- **Needed:** 1,000 a year of the off-centre weight that shakes a small toy robot into walking.
- **Shaft:** 1.99 to 2.00 mm across, standing 9 mm out of the motor's face. A bearing boss covers the first 1.6 mm. Datum: the motor's face and the shaft's axis.
- **Force:** at least 3 N at 7,400 rpm. Free speed is 12,000 rpm.
- **Room:** the nearest floor is 7.5 mm from the axis; a wall stands 10 mm in front of the motor's face. Nothing may touch.
- **Hold:** it must never come loose or slip. The motor stalls at 2 mN m. The shaft's rear end can be backed during assembly.
- **Shop:** no reamer under 2 mm.
- **Cost:** as low as possible.

3 N at 775 rad/s needs an unbalance of 3/775² = 5.0 g mm, within 7.5 mm of the axis. Brass is dense and cuts freely, so a short slug of bar does it.

- **Size:** 9.525 mm (3/8 inch) stock bar, so the outside needs no turning. Faced, chamfered and parted at 6 mm, with the bore 1.5 mm off centre, it gives 5.4 g mm and 3.2 N.
- **Clearance:** it sweeps 4.76 + 1.5 = 6.3 mm, leaving 1.2 mm to the floor. Flush with the shaft's end, it clears the boss by 1.4 mm and the wall by 1 mm.
- **Hold:** a press fit needs no screw or glue. The bore is 1.97 H7, so it is 0.01 to 0.03 mm tight on any shaft in the range. The thinnest wall round it is 2.3 mm.
- **Bore:** drilled, then finish milled, since the shop can't ream this size. A 0.3 mm countersink on the motor's side leads the shaft in.

The model, in FreeCAD:

```python
"""Weight. The origin is on the bar's axis, at the end that sits flush with the shaft's end. The motor lies toward +z, and the shaft's axis runs through x = 1.5."""

import FreeCAD as App
import Part
from FreeCAD import Vector

WEIGHT_D, WEIGHT_L, WEIGHT_OFFSET, WEIGHT_CHAMFER = 9.525, 6, 1.5, 0.4
WEIGHT_BORE = 1.97
WEIGHT_LEAD_IN = 0.3

weight = Part.makeCylinder(WEIGHT_D / 2, WEIGHT_L)
weight = weight.makeChamfer(WEIGHT_CHAMFER, [e for e in weight.Edges if isinstance(e.Curve, Part.Circle)])

bore = Part.makeCylinder(WEIGHT_BORE / 2, WEIGHT_L + 2, Vector(WEIGHT_OFFSET, 0, -1))
lead_in = Part.makeCone(
    WEIGHT_BORE / 2,
    WEIGHT_BORE / 2 + WEIGHT_LEAD_IN,
    WEIGHT_LEAD_IN,
    Vector(WEIGHT_OFFSET, 0, WEIGHT_L - WEIGHT_LEAD_IN),
)
weight = weight.cut(bore).cut(lead_in).removeSplitter()

result = weight
Part.show(result)
```
